Our bead processor holds a disposable comb in a frame with a bar across each end. Please design that bar; the same piece should serve both ends.

Datum is the comb's middle at its upper face. The flange is 127.76 mm long and 2 mm thick, and the bars should locate it with about 0.3 mm of play at each end. Side arms with inner faces 104 mm apart have holes for M3 at y = ±68.2, z = 0. A backing grid, 86.2 mm wide, has its underside at z = 0 and holes for M2.5 at x = ±30, y = ±68.2.

Two gripper shafts with 4.96 mm journals turn 29 degrees about axes at x = ±47, z = 6. Under the rear bar sits a sensor with M2.5 holes 15 mm apart, centred at x = 4.5. The grippers' tails pass below at z = -5.

A stall pushes the grid up with 140 N, half to each bar. Expect ethanol. 800 a year.

Five neighbours meet in this small bar, and their positions relative to each other decide how the comb sits. I mill it from 6061-T6, ream the journal bores and anodise it.

It is 104 x 8 mm and 14 mm high at the ends. Between them it is cut down to a seat 86.4 mm long and 4 mm thick, which takes the grid with 0.1 mm at each side. The raised ends hold the 5 mm journal bores. The M3 threads in the end faces lie below these, with 2 mm of metal between.

The inner face stands 64.2 mm from the comb's middle and leaves the flange 0.32 mm. The bar reaches 2 mm below the flange, and its lower edges have 1 mm chamfers that lead the comb in. The tails still pass 1 mm beneath.

In a stall each grid screw pulls with 35 N, 22 mm from the arm. That is 0.77 N m, or about 60 MPa at a screw hole. The front bar's two sensor holes stay empty.

CAD program (build123d, mm):

```python
"""Holder bar. Carries the grid and the grippers' shafts, and locates the comb's end.

The origin is the bar's middle at the grid's underside; the two bars stand at y = 68.2 and y = -68.2 from the comb's middle.
"""

from build123d import *

PITCH = 9
CARRIAGE = (104, 36, 40)
EYE_EARS = 15
BAR_W = 8
BAR_LOW = -4
BAR_HIGH = 10
GRID_SCREW_X = 30
LEAD_IN = 1
PIVOT = (47, 6)
JOURNAL_D = 5
WEB_X = 43.1
COMB_EYE_X = PITCH / 2
LOW = (Align.CENTER, Align.CENTER, Align.MIN)
HIGH = (Align.CENTER, Align.CENTER, Align.MAX)
UP = (0, 0, 1)
BACK = (0, 1, 0)
SIDES = (1, -1)


def facing(x, y, z, way=UP):
    """A place whose z axis points this way."""
    return Plane((x, y, z), z_dir=way).location


def bores(places, d, depth=400, sink=0):
    """Holes, to be subtracted; each goes down from its place. sink: the diameter of a countersink."""
    with BuildPart(mode=Mode.PRIVATE) as p:
        Cylinder(d / 2, depth, align=HIGH)
        if sink:
            Cone(d / 2, sink / 2, (sink - d) / 2, align=HIGH)
    return [(place if isinstance(place, Location) else Pos(*place)) * p.part for place in places]


w = CARRIAGE[0]
with BuildPart() as p:
    with Locations((0, 0, BAR_LOW)):
        Box(w, BAR_W, BAR_HIGH - BAR_LOW, align=LOW)
    chamfer(p.edges().group_by(Axis.Z)[0], LEAD_IN)
    Box(2 * WEB_X + 0.2, BAR_W, BAR_HIGH, align=LOW, mode=Mode.SUBTRACT)
    add(bores([(x, 0, 0) for s in SIDES for x in (s * GRID_SCREW_X, COMB_EYE_X + s * EYE_EARS / 2)], 2.5), mode=Mode.SUBTRACT)
    add(bores([facing(s * PIVOT[0], BAR_W, PIVOT[1], BACK) for s in SIDES], JOURNAL_D), mode=Mode.SUBTRACT)
    add(bores([facing(s * w / 2, 0, 0, (s, 0, 0)) for s in SIDES], 3, 7), mode=Mode.SUBTRACT)

result = p.part
```
